If a hirer forgets to lock the camera plate, a sprung catch must stop the plate sliding out of its clamp. This part is the sliding bolt of that catch.

Distances are from the clamp's centreline, along the bolt's own axis:

- It slides in a 5.05 mm bore that opens at the clamp's side, 33 mm out. A spring pushes its inner end, at 15 mm, outward with 5 N.
- A 3 × 8 mm steel pin, 18.5 mm out, must stand up from it at right angles, its tip 7 mm above the bore's axis, to catch the plate.
- Travel is 3.6 mm inward to release. The pin stands through a slot in the clamp's floor, 3.2 mm wide and from 13.4 to 20 mm out. The slot's ends stop the pin both ways, and its sides keep the bolt from turning. The floor's top is 3.4 mm above the bore's axis.
- A push button, 3.5 mm thick with a 3 mm hole, fits on the outer end and must stay clear of the clamp's side when pressed.
- Load on the pin: 27 N from a 3.6 kg camera at 50° tilt, and first a blow, as the unlocked plate can slide up to 25.4 mm before it meets the pin.
- 200 a year.

The bolt slides in aluminium and is handled daily, so I turn it from stainless 303. A 5 mm body leaves 0.05 mm of play in the bore.

The body is 21.8 mm long, from 15 to 36.8 mm. With the button pressed in 3.6 mm, 0.2 mm still remains to the clamp's side. Beyond the shoulder a 3.02 mm stem, 3.5 mm long, presses into the button's hole.

The pin's hole lies 3.5 mm from the inner end. It is 2.98 mm wide for a press fit and 3.5 mm deep, which brings the 8 mm pin's tip to 7 mm above the axis. It leaves 1.5 mm of metal below and 1 mm on each side. That is thin but enough for 27 N.

The blow is harder: 27 N over 25.4 mm is 0.69 J. The plate presses on the 3.6 mm of pin above the floor, on average 1.8 mm above the slot's edge. There a pin of 400 MPa steel bends at about 1000 N (4.5 mm³ × 400 MPa / 1.8 mm), so it stops the plate within 0.7 mm even if nothing else gives. Its foot then presses the bolt's thin side against the bore with about 530 N, or 60 MPa, which 303 bears. The slot's edge props the pin against both forces, about 1530 N. Its side is only 1.45 mm high above the bore, so that is 350 MPa (1530 N / (3 mm × 1.45 mm)), and 6061-T6 aluminium yields at about 275 MPa. Such a blow can leave the pin bent and the slot's edge dented. The catch must then be replaced, and any burr in the slot filed off until the new pin springs out freely.

The chamfered inner end is flat for the spring.

The model, in FreeCAD:

```python
"""Catch."""

import FreeCAD as App
import Part
from FreeCAD import Vector

EDGE = 0.3  # lead-in chamfer
PRESS = 0.01
SHOE_HALF = 33
CATCH_D = 5
CATCH_END = -15
CATCH_TRAVEL = 3.6
CATCH_PIN = (3, 8)
CATCH_PIN_X = -18.5
CATCH_PIN_IN = 3.5
BUTTON_T = 3.5
BUTTON_STEM = 3
BUTTON_X = -SHOE_HALF - CATCH_TRAVEL - 0.2


def outline(points):
    points = [Vector(x, 0, z) for x, z in points]
    return Part.Face(Part.makePolygon(points + points[:1]))


CATCH_L = CATCH_END - BUTTON_X


def make_catch():
    """Its pin clicks into a notch of the camera plate and ends the plate's travel until the button is pressed.

    The origin is the middle of the inner end, 15 mm from the clamp's centreline; z runs outward and x up, toward the pin's tip.
    The negative constants are places from the centreline.
    """
    r, stem, top = CATCH_D / 2, BUTTON_STEM / 2 + PRESS, CATCH_L + BUTTON_T
    profile = outline([(0, 0), (r - EDGE, 0), (r, EDGE), (r, CATCH_L), (stem, CATCH_L), (stem, top - EDGE), (stem - EDGE, top), (0, top)])
    body = profile.revolve(Vector(0, 0, 0), Vector(0, 0, 1), 360)
    pin_hole = Part.makeCylinder(
        CATCH_PIN[0] / 2 - PRESS,
        CATCH_PIN_IN + 1,
        Vector(r - CATCH_PIN_IN, 0, CATCH_END - CATCH_PIN_X),
        Vector(1, 0, 0),
    )
    return body.cut(pin_hole)


result = make_catch()
Part.show(result)
```
